The yokes of a laminated transformer core have a stepped section, so a flat support touches only the widest packet. We need a filler for the steps on one side. There are 12 per unit, 6,000 a year.

Datum: the core's mid-plane is y = 0 and the widest packet's flat face z = 0. The narrower packets lie deeper by 5 from y = 84 to 98, by 15 to 111, by 25 to 118 and by 40 to 124, where the core ends. The filler must bear on all of them.

Some fillers sit over a foot 80 wide, others under a 20 wide binding band. The worst place is a foot carrying 5.5 kN, spread over y = ±124.

It must not connect the laminations electrically, and it lives in oil at up to 100 °C.

A metal filler would short the laminations' edges, so this is densified wood, which insulates, soaks up oil and keeps its size under pressure.

The stepped face copies the packets: 5, 15, 25 and 40 high, with risers at y = 84, 98, 111 and 118. The other face is flat. Length along the yoke is 80, the foot's width, and the same block then spreads the 20 mm band's pull. One shape serves every place.

Its share of a foot's load is 5.5 kN × 40 / 248 = 0.9 kN. Over 80 × 40 mm that is 0.28 MPa, which is little for this wood.

The blank is sawn from planed strip and the router cuts the steps from the highest down. All steps open the same way, so one clamping is enough. The block is glued to the yoke.

CAD program (CadQuery, mm):

```python
"""Step block. It fills the yoke's steps toward +y, so that every packet bears on a foot or under a band."""

import cadquery as cq

PACKETS = ((150, 84), (140, 98), (120, 111), (100, 118), (70, 124))
CORE_W, CORE_Y = PACKETS[0][0], PACKETS[-1][1]
FOOT_W = 80

steps = cq.Workplane("YZ").moveTo(PACKETS[0][1], 0)
for width, y in PACKETS[1:]:
    steps = steps.vLineTo((CORE_W - width) / 2).hLineTo(y)
steps = steps.lineTo(CORE_Y, 0).close().extrude(FOOT_W / 2, both=True)

result = steps
```
